- The shaft of a robot's hip: it carries the thigh in two bearings and passes on the servo's torque.
- Datum: hip axis, at the body's wall; distances run outward.
- Bearings 17 x 23 x 4, at 7.4 to 11.4 and 12.4 to 16.4.
- Servo case ends at 6; its round boss, 11.4 across, ends at 8.5.
- Cross-shaped servo horn from 11.4 to 13.4: 14.8 across the arms, arms 4 wide, hub 7, four screw holes on an 11 circle.
- Thigh: a hexagon socket for a 14 mm key, from 16.8 to a floor at 19.6. The corner toward the knee is cut off 7.3 from the axis. An M3 screw on the axis pulls the thigh on.
- Servo stall 0.4 N m; a knock on the leg tilts the shaft with about 1.6 N m.
- 1,600 a year.

The bearings should take the tilting load and the servo only turn, so the horn goes inside the shaft. I print it in PLA, solid, standing on its flange, which keeps the journal round.

The journal is 16.8 mm with six crush ribs, 17.08 mm across, to take up printing scatter. An 18.6 mm flange stops the inboard inner ring without touching the outer one. It starts at 6.4 mm, 0.4 mm clear of the servo case.

Inside, a 12.2 mm pocket clears the servo's boss and narrows to the horn's hub. A cross-shaped recess with 0.2 mm of play takes the torque on the horn's arms, and four small screws hold the horn in. The arm ends leave only 0.9 mm of wall under the bearings, which is the weak spot to test.

The outer end is the 14 mm key, with a 4 mm hole for a melted-in M3 insert. It stops on the socket's floor, so tightening the screw doesn't load the balls.

The part in CadQuery (millimetres):

```python
"""Horn adapter. The hip's shaft, with the horn screwed inside it; z is measured from the wall"""

import math

import cadquery as cq

PRESS = 0.08
SLIP = 0.2
LEAD_IN = 0.4
CRUSH_D = 1.2
JOURNAL_RIBS = 6
PILOT_2 = 1.6
INSERT_3 = 4
INSERT_L = 4
BOSS_D = 11.4
HORN_D, HORN_ARM, HORN_HUB, HORN_PCD, HORN_Z, HORN_T = 14.8, 4, 7, 11, 11.4, 2
HIP_BEARING = (17, 23, 4)
SHOULDER, SHOULDER_H = 1.6, 0.4  # on the diameter, so that it touches one ring only
HIP_RINGS_Z, ADAPTER_T = (7.4, 12.4), 1
KEY = 14
KEY_CUT = 7.3
KEY_L = 2.8
THIGH_X = HIP_RINGS_Z[1] + HIP_BEARING[2] + SHOULDER_H


def turned(*points):
    """A round piece, from the (diameter, z) corners of its half section."""
    section = cq.Workplane("XZ").polyline([(d / 2, z) for d, z in points]).close()
    return section.revolve(360, (0, 0, 0), (0, 1, 0))


def crush_rib(length):
    """Stands on z = 0; the ring comes over its tapered end"""
    return turned((0, 0), (CRUSH_D, 0), (CRUSH_D, length - CRUSH_D / 2), (CRUSH_D / 2, length), (0, length))


def horn_cross(height, play=0):
    cross = cq.Workplane("XY").circle((HORN_HUB + play) / 2).extrude(height)
    for angle in (45, 135):
        cross = cross.union(cq.Workplane("XY").slot2D(HORN_D + play, HORN_ARM + play, angle).extrude(height))
    return cross


def key(height):
    """A hexagon without the corner that points to the knee, so that a thigh goes on one way only."""
    corner = cq.Workplane("XY").center(KEY_CUT + KEY / 2, 0).rect(KEY, KEY).extrude(height)
    return cq.Workplane("XY").polygon(6, KEY / math.cos(math.radians(30))).extrude(height).cut(corner)


bore, _, width = HIP_BEARING
journal, flange, start, end, tip = bore - SLIP, bore + SHOULDER, HIP_RINGS_Z[0], HIP_RINGS_Z[1] + width, THIGH_X + KEY_L
pocket, hub = BOSS_D + 4 * SLIP, HORN_HUB + SLIP

shaft = turned(
    (0, start - ADAPTER_T),
    (flange, start - ADAPTER_T),
    (flange, start),
    (journal, start),
    (journal, end - SLIP),
    (journal - 2 * SLIP, end),
    (0, end),
)
rib = crush_rib(end - start - SLIP).val()
ribs = (
    cq.Workplane("XY", origin=(0, 0, start))
    .polarArray((bore + PRESS - CRUSH_D) / 2, 0, 360, JOURNAL_RIBS)
    .eachpoint(lambda loc: rib.moved(loc), useLocalCoordinates=True)
)
horn_pocket = turned((0, 0), (pocket, 0), (pocket, HORN_Z - (pocket - hub) / 2), (hub, HORN_Z), (0, HORN_Z))
pilots = (
    cq.Workplane("XY", origin=(0, 0, HORN_Z + HORN_T))
    .polarArray(HORN_PCD / 2, 45, 360, 4)
    .circle(PILOT_2 / 2)
    .extrude(4.6)
)
insert_hole = cq.Workplane("XY", origin=(0, 0, tip)).circle(INSERT_3 / 2).extrude(-(INSERT_L + 1))

result = (
    key(tip - start)
    .translate((0, 0, start))
    .faces(">Z")
    .edges()
    .chamfer(LEAD_IN)
    .union(shaft)
    .union(ribs)
    .cut(horn_pocket)
    .cut(horn_cross(HORN_Z + HORN_T, SLIP))
    .cut(pilots)
    .cut(insert_hole)
)
```
